A butterfly throttle holds the pressure in a plasma asher at about 1 mbar. A stepper motor turns its spindle through 90 degrees; this is the flap on it. Another valve upstream does the sealing, so this one may leak a little when shut, but it must never jam.

Datum is the spindle's axis, which crosses the middle of a 40 mm round bore. Across the bore the 8 mm spindle is milled to a flat that lies 0.75 mm below the axis, with two M3 threads 10 mm either side of the middle.

At worst 1 bar stands across the shut flap, about 123 N. The milled spindle is weak there, so the flap has to stiffen it. The gas is the exhaust of an oxygen plasma, with reactive residues. Thirty throttles a year.

Not jamming comes before sealing here, so the flap is a plain round disc with clearance: 39.6 mm in a 40 mm bore. The gap is 0.2 mm all round and leaves 25 mm² open when shut, 2% of the bore.

It is 1.5 mm thick. On a flat 0.75 mm below the axis, that puts its middle plane on the axis, so it swings evenly. Its corners then run at 19.81 mm radius and clear the 20 mm wall at every angle.

With 1 bar across it, each half bears 62 N, centred 8.4 mm from the axis. Even without the spindle behind it, the section through the screw holes sees 62 x 8.4 / 12.3 mm³ = 42 MPa, which 316L carries easily. How disc and spindle share the load along the axis is to be tested.

The two 3.4 mm holes give the M3 screws 0.2 mm of play, so the disc can be centred in the bore before they are tightened. It is laser-cut, and electropolished against the residues.

The part in build123d (millimetres):

```python
"""Throttle disc. Its underside lies on z = 0, against the spindle's flat; the spindle's axis runs along x at z = 0.75."""

from build123d import *

SIDES = (-1, 1)
CLEAR = {3: 3.4, 4: 4.5, 5: 5.5, 6: 6.6, 8: 9}
DISC_D = 39.6
DISC_T = 1.5
DISC_SCREW = 10


def raised(sketch, z0, z1, on=Plane.XY, mode=Mode.ADD):
    extrude(on.offset(z0) * sketch, amount=z1 - z0, dir=on.z_dir, mode=mode)


def boss(d, z0, z1, at=((0, 0),), on=Plane.XY, mode=Mode.ADD):
    with BuildSketch(mode=Mode.PRIVATE) as outline:
        with Locations(*at):
            Circle(d / 2)
    raised(outline.sketch, z0, z1, on, mode)


def holes(d, z0, z1, at=((0, 0),), on=Plane.XY):
    boss(d, z0, z1, at, on, Mode.SUBTRACT)


with BuildPart() as disc:
    boss(DISC_D, 0, DISC_T)
    holes(CLEAR[3], 0, DISC_T, [(s * DISC_SCREW, 0) for s in SIDES])

result = disc.part
```
